The outermost face of a gear drive worn at the ankle needs a lid that also carries one shaft bearing and a small encoder board. Taking the ankle axis as (0, 0), Y up, and the lid's inner face as Z 0 (mm), it closes a casing rim that is round at radius 36 about (0, 54) and runs straight up to Y 114; it rests on three 7 mm posts at (-2, 103), (22, 103) and (22, 79) that reach Z 1 and take M3 cap screws from outside, holds a 13 × 4 mm bearing at (-11.1, 79.6) from Z 0.15 under up to 350 N, carries the encoder on two M2 screws at (4, 89) and (18, 89), and clears a turning 20 mm wheel boss at (0, 54) that ends at Z 0, with a screw head and 16 mm washer on it that reach Z 3.2. It may stand 20 mm outward at most, is knocked and touched indoors, and five are made a year.

This lid is a bearing housing as well as a cover, so I want metal and a true seat. I mill it from 6061 and anodise it; the stronger alloys aren't needed for 350 N.

Thickness follows from the bearing. Its seat is 4.15 mm deep, with a 0.5 mm relief behind the inner ring, and 7 mm of plate leaves 2.35 mm outside that. The ring is a press fit, so its seat is masked before anodising: a film of 0.01 mm would make the bore 0.01 mm tighter. A 40 mm pocket, 4 mm deep, clears the turning screw head by 0.8 mm and still leaves 3 mm of metal.

Everything that must line up is cut from the inner side in one holding: bearing seat, post seats and encoder threads. The part is then turned over for the 6 mm counterbores, 3.3 mm deep, which put the M3 heads below the surface. The outer rim has a 0.8 mm chamfer against knocks and trouser legs, and the inner one 0.3 mm, since fingers reach it too.

CAD program (CadQuery, mm):

```python
"""Drive cover. The ankle axis is at X 0, Y 0; the inner face lies at Z 50 here, which is the brief's Z 0."""

import math
import cadquery as cq

CLEARANCE = {2: 2.4, 2.5: 2.9, 3: 3.4, 4: 4.5, 5: 5.5}
PITCH = {2: 0.4, 2.5: 0.45, 3: 0.5, 4: 0.7, 5: 0.8, 6: 1}
LEAD_IN = 0.4
COVER_R = 36
DRIVE_TOP = 114
COVER_CORNER = 4
COVER_Z = 50
COVER_T = 7
COVER_EDGE = 0.8
COVER_BREAK = 0.3  # the cover's inner edge, which a finger can reach
POSTS, POST_D, POST_SEAT = [(-2, 103), (22, 103), (22, 79)], 7, 1
COVER_SINK_D, COVER_SINK = 6, 3.3
BEARING_PRESS, END_PLAY = 0.015, 0.15
FIRST, SECOND, LAST = (0.5, 16, 80, 0.3), (0.6, 15, 78, 0.3), (1, 20, 88, 0)
MOTOR_AT = (11, 89)
MIDDLE_BEARING = (5, 13, 4)
MIDDLE_RELIEF = 10
RELIEF_DEPTH = 0.5
ENCODER_HOLES = 7
ENCODER_TAP = (3.9, 4.6)
END_ROOM_D, END_ROOM = 40, 4  # pocket in the cover


def polar(r, angle, at=(0, 0)):
    return at[0] + r * math.cos(math.radians(angle)), at[1] + r * math.sin(math.radians(angle))


def bearing_of(a, b):
    return math.degrees(math.atan2(b[1] - a[1], b[0] - a[0]))


def centres(stage):
    return stage[0] * (stage[1] + stage[2]) / 2


PINION_AT = (0, centres(LAST))
SPAN = math.dist(PINION_AT, MOTOR_AT)
MIDDLE_AT = polar(centres(SECOND), bearing_of(PINION_AT, MOTOR_AT) + math.degrees(math.acos((SPAN**2 + centres(SECOND) ** 2 - centres(FIRST) ** 2) / (2 * SPAN * centres(SECOND)))), PINION_AT)
ENCODER_SCREWS = [(MOTOR_AT[0] + s * ENCODER_HOLES, MOTOR_AT[1]) for s in (-1, 1)]


def turned(points):
    """A half section (radius, z), revolved about Z."""
    return cq.Workplane("XZ").polyline(points).close().revolve(360, (0, 0, 0), (0, 1, 0))


def bore(d, z0, z1, lead):
    """A round hole from z0 up to z1, with a lead-in at z0."""
    return turned([(0, z0), (d / 2 + lead, z0), (d / 2, z0 + lead), (d / 2, z1), (0, z1)])


def tapped(d, z0, thread, drill):
    """A blind thread from z0 up."""
    core = (d - PITCH[d]) / 2
    return turned([(0, z0), (d / 2, z0), (d / 2, z0 + thread), (core, z0 + thread), (core, z0 + drill), (0, z0 + drill + 0.6 * core)])


COVER_SEAT = COVER_Z + END_PLAY + MIDDLE_BEARING[2]

top = COVER_Z + COVER_T
inner_face = cq.Workplane("XY", origin=(0, 0, COVER_Z))
outer_face = cq.Workplane("XY", origin=(0, 0, top))

# Round about the output pinion, square at the top.
cover = (
    inner_face.moveTo(-COVER_R, PINION_AT[1])
    .threePointArc((0, PINION_AT[1] - COVER_R), (COVER_R, PINION_AT[1]))
    .lineTo(COVER_R, DRIVE_TOP)
    .lineTo(-COVER_R, DRIVE_TOP)
    .close()
    .extrude(COVER_T)
    .edges("|Z").edges(">Y").fillet(COVER_CORNER)
    .faces(">Z").edges().chamfer(COVER_EDGE)
    .faces("<Z").edges().chamfer(COVER_BREAK)
)
cover = cover.cut(inner_face.pushPoints([PINION_AT]).circle(END_ROOM_D / 2).extrude(END_ROOM))

# seat of a 695; N7 for an outer ring that is pressed
middle_seat = bore(MIDDLE_BEARING[1] - BEARING_PRESS, COVER_Z, COVER_SEAT, LEAD_IN)
cover = cover.cut(middle_seat.translate((*MIDDLE_AT, 0)))
cover = cover.cut(
    inner_face.pushPoints([MIDDLE_AT]).circle(MIDDLE_RELIEF / 2).extrude(COVER_SEAT + RELIEF_DEPTH - COVER_Z)
)

post_seat = bore(POST_D, COVER_Z, COVER_Z + POST_SEAT, LEAD_IN)
for x, y in POSTS:
    cover = cover.cut(post_seat.translate((x, y, 0)))
cover = (
    cover.copyWorkplane(outer_face)
    .pushPoints(POSTS)
    .cboreHole(CLEARANCE[3], COVER_SINK_D, COVER_SINK)
)

encoder_thread = tapped(2, COVER_Z, *ENCODER_TAP)
for x, y in ENCODER_SCREWS:
    cover = cover.cut(encoder_thread.translate((x, y, 0)))

result = cover
```
